Two upright side plates in a drone's nose carry its cameras. This part ties their feet together and to the deck. Take the deck's top face as z 0, and x 0 (aft positive) at the line of the deck's two fixing nuts, in mm.

- Deck nuts: M3, at y ±3.3, screwed from above.
- Side plates: inner faces at y ±10, 2 thick. Each has clearance holes for M2 screws 5 long at x -4.6 and 0.9, both at z 3.
- A tilting camera swings above; its lowest corner comes down to z 5.6 near x -6.
- Under full thrust the cameras load the side plates with about 10 N up or down. Crashes load them far more, so the joints must survive being undone and remade.

1,500 a year.

Small threads that get undone again call for metal, so the block is milled from 7075 aluminium bar and its M2 cross holes are drilled and tapped in a jig.

It is 20 mm wide to fill the space between the side plates, and 10.6 mm long to take both cross screws. The camera's swing limits the height: at 5 mm the block stays 0.6 mm below the camera's lowest corner and still leaves 1 mm of metal above the M2 threads.

The screws reach 3 mm into the block, so the threads are 3.8 mm deep. The rear pair lies almost in line with the deck screws. At that depth 1.3 mm of metal remains between an M2 hole and the 3.2 mm clearance hole beside it. The upright corners have 1 mm radii, which an end mill leaves easily.

CAD program (CadQuery, mm):

```python
"""Nose block. x is measured from the drone's centre, so the line of the deck nuts, x 0 in the brief, is at x -29.4 here; z 0 is the deck's top face."""

import cadquery as cq

M2 = 2
CLEAR_M3 = 3.2
CAMERA_W = 20
NOSE_BLOCK = (-36.6, -26, 5)  # from, to, height
NOSE_BLOCK_SCREW, NOSE_CROSS, NOSE_TAP_DEPTH = (-29.4, 3.3), [(-34, 3), (-28.5, 3)], 3.8


def both_sides(half):
    return [*half, *[(x, -y) for x, y in reversed(half)]]


block = (
    cq.Workplane("XY", origin=(NOSE_BLOCK[0], 0, 0))
    .box(NOSE_BLOCK[1] - NOSE_BLOCK[0], CAMERA_W, NOSE_BLOCK[2], centered=(False, True, False))
    .edges("|Z")
    .fillet(1)
    .faces(">Z")
    .workplane(origin=(0, 0, 0))
    .pushPoints(both_sides([NOSE_BLOCK_SCREW]))
    .hole(CLEAR_M3)
)
for side in (1, -1):
    block = (
        block.copyWorkplane(cq.Workplane("XZ", origin=(0, side * CAMERA_W / 2, 0)))
        .pushPoints(NOSE_CROSS)
        .circle(M2 / 2)
        .cutBlind(side * NOSE_TAP_DEPTH)
    )

result = block
```
